The compass card for a sighting instrument: it floats in oil inside a 34.9 mm bore, swings to north, and tilts up to 21 degrees on its pivot. A brass hub with a 6 mm spigot passes through its middle, with an 8 mm flange on top. Two bar magnets, 14 x 2 x 1 mm, are bonded underneath, 4.5 mm each side of the centre.

A small lens looks up at the underside, 15 mm from the centre, and shows the scale at 0.7 of its size to a 19 mm eyepiece. Light comes only from above, through the card. Every degree must be marked, with fives and tens told apart. The pivot is a fine point, so keep weight down. 5,000 a year, from -15 to 50 °C.

Light has to come through the card to show marks on its lower face, so it is cut from white, translucent PET film, 0.5 mm thick. At about half a gram it loads the pivot little.

A diameter of 32 mm leaves almost 1.5 mm to the bore all round. The ticks end 0.2 mm inside the edge, where degrees are 0.28 mm apart. Each is 0.15 mm wide, which leaves a clear gap between neighbours; after the relay and eyepiece they appear more than half a degree apart. Lengths of 1, 1.6 and 2.2 mm mark ones, fives and tens.

Ticks alone would leave 36 tens that look alike, and no bearing could be read from them. So each ten has its number, 0 to 35, on the underside, 1 mm high between radii of 12.4 and 13.4 mm; through the relay and eyepiece it appears about 2 degrees high. Two digits take 1.25 mm of the 2.25 mm from ten to ten. The relay's prism mirrors what the lens sees, so the numbers are cut reversed, with their tops outward, and read right in the eyepiece.

The lens stands behind the card's centre, so 0 lies on the card's south edge: it is over the lens when the instrument points north. The magnets are bonded parallel to the line from 0 to 18, with their north-seeking ends toward 18.

The ticks and figures are engraved 0.3 mm deep on the underside, all in strokes 0.15 mm wide, and filled black. The 6.1 mm bore centres the card on its hub before bonding.

The model, in CadQuery:

```python
"""Card. The ticks and figures are on its underside, toward the relay; their black filling is left off."""

import cadquery as cq

CARD_D = 32
CARD_T = 0.5
HUB_D = 6
CARD_BORE = HUB_D + 0.1
TICK_R, TICK_W, TICKS = CARD_D / 2 - 0.2, 0.15, [(a, 2.2 if a % 10 == 0 else 1.6 if a % 5 == 0 else 1) for a in range(360)]
FIGURE_R, DIGIT_PITCH = 12.9, 0.7  # radius to the figures' middle, and the step from digit to digit
# Strokes of a digit 0.55 wide and 1 high: width, height, x and y from its middle, and the digits that have them
STROKES = [
    (0.55, TICK_W, 0, 0.425, "02356789"),
    (0.55, TICK_W, 0, 0, "2345689"),
    (0.55, TICK_W, 0, -0.425, "0235689"),
    (TICK_W, 0.575, -0.2, 0.2125, "045689"),
    (TICK_W, 0.575, 0.2, 0.2125, "0234789"),
    (TICK_W, 0.575, -0.2, -0.2125, "0268"),
    (TICK_W, 0.575, 0.2, -0.2125, "03456789"),
    (TICK_W, 1, 0, 0, "1"),
]


card = cq.Workplane("XY").circle(CARD_D / 2).circle(CARD_BORE / 2).extrude(CARD_T)

for length in (2.2, 1.6, 1):
    places = [
        cq.Location((0, 0, 0), (0, 0, 1), a) * cq.Location((TICK_R - length / 2, 0, 0))
        for a, tick_length in TICKS
        if tick_length == length
    ]
    card = card.pushPoints(places).rect(length, TICK_W).cutBlind(0.3)

# Seen from above, as through the relay, the numbers read right and rise clockwise from 0 on the south edge, at -y
digits = [
    (digit, cq.Location((0, 0, 0), (0, 0, 1), 180 - 10 * ten) * cq.Location(((k - (len(str(ten)) - 1) / 2) * DIGIT_PITCH, FIGURE_R, 0)))
    for ten in range(36)
    for k, digit in enumerate(str(ten))
]
for width, height, x, y, users in STROKES:
    places = [place * cq.Location((x, y, 0)) for digit, place in digits if digit in users]
    card = card.pushPoints(places).rect(width, height).cutBlind(0.3)

result = card
```
